This is the floor of a manipulator's slewing head. Datum: the slewing axis at its underside, x towards the arm. A 55 mm spindle comes up through it and supports it on a 70 mm shoulder. On top stand two side plates, 10 mm thick, outer faces at y = ±120, from x = -52 to 58, closed by 8 mm walls at both ends. A 30 mm stop pin hangs from it at radius 171 mm, 216 degrees, and takes 1.6 kN sideways, 125 mm down. Two brake calipers hang on 10 mm plates parallel to the radial lines at 180 and 260 degrees, 35 to 45 mm clockwise of them, from 97 to 190 mm out; each brakes with 185 N m. The arm adds up to 2.4 kN m of bending. Forty a year, indoors.

Everything on the head meets in one plane, so a single laser-cut plate of 15 mm S355 can carry it all, with its neighbours welded on. Its middle is 126 x 240 mm, just the footprint of the four walls. The 55.3 mm hole drops over the spindle and rests on its shoulder.

If each side plate brings half the bending, the 126 x 15 mm strip between wall and spindle twists with 1.2 kN m. That is about 135 MPa against about 205 MPa at yield in shear, with no help from the end walls.

Ears replace a large round plate. The one for the stop pin tapers out to 193 mm, which leaves 7 mm beyond the pin for its weld. Those for the calipers are 26 mm wide, 8 mm more than the hanging plate on each side, again for welds. They reach 160 mm out and so hold each caliper plate over about 62 mm.

The model, in CadQuery:

```python
"""Head base."""

import cadquery as cq

SLEW_SHAFT_D = 55
STRIKER_R = 171
STRIKER_TURN = 216
SLEW_CALIPERS = (180, 260)
CALIPER_HALF = 35
CALIPER_TAB_T = 10
HEAD_BASE_T = 15
HEAD_HALF = 120
HEAD_FRONT = 58
HEAD_REAR = -52
HEAD_WALL_T = 8


def panel(x0, y0, x1, y1):
    """A rectangular plate between two corners."""
    return (
        cq.Workplane("XY")
        .moveTo((x0 + x1) / 2, (y0 + y1) / 2)
        .rect(x1 - x0, y1 - y0)
        .extrude(HEAD_BASE_T)
    )


part = panel(HEAD_REAR - HEAD_WALL_T, -HEAD_HALF, HEAD_FRONT + HEAD_WALL_T, HEAD_HALF)

# ear for the striker
striker_ear = (
    cq.Workplane("XY")
    .polyline([(0, -50), (STRIKER_R + 22, -32), (STRIKER_R + 22, 32), (0, 50)])
    .close()
    .extrude(HEAD_BASE_T)
    .edges("|Z and >X")
    .fillet(12)
)
part = part.union(striker_ear.rotate((0, 0, 0), (0, 0, 1), STRIKER_TURN))

# ears for the calipers
caliper_ear = (
    panel(0, -CALIPER_HALF - CALIPER_TAB_T - 8, 160, -CALIPER_HALF + 8)
    .edges("|Z")
    .fillet(4)
)
for turn in SLEW_CALIPERS:
    part = part.union(caliper_ear.rotate((0, 0, 0), (0, 0, 1), turn))

result = part.faces(">Z").workplane(origin=(0, 0, 0)).hole(SLEW_SHAFT_D + 0.3)
```
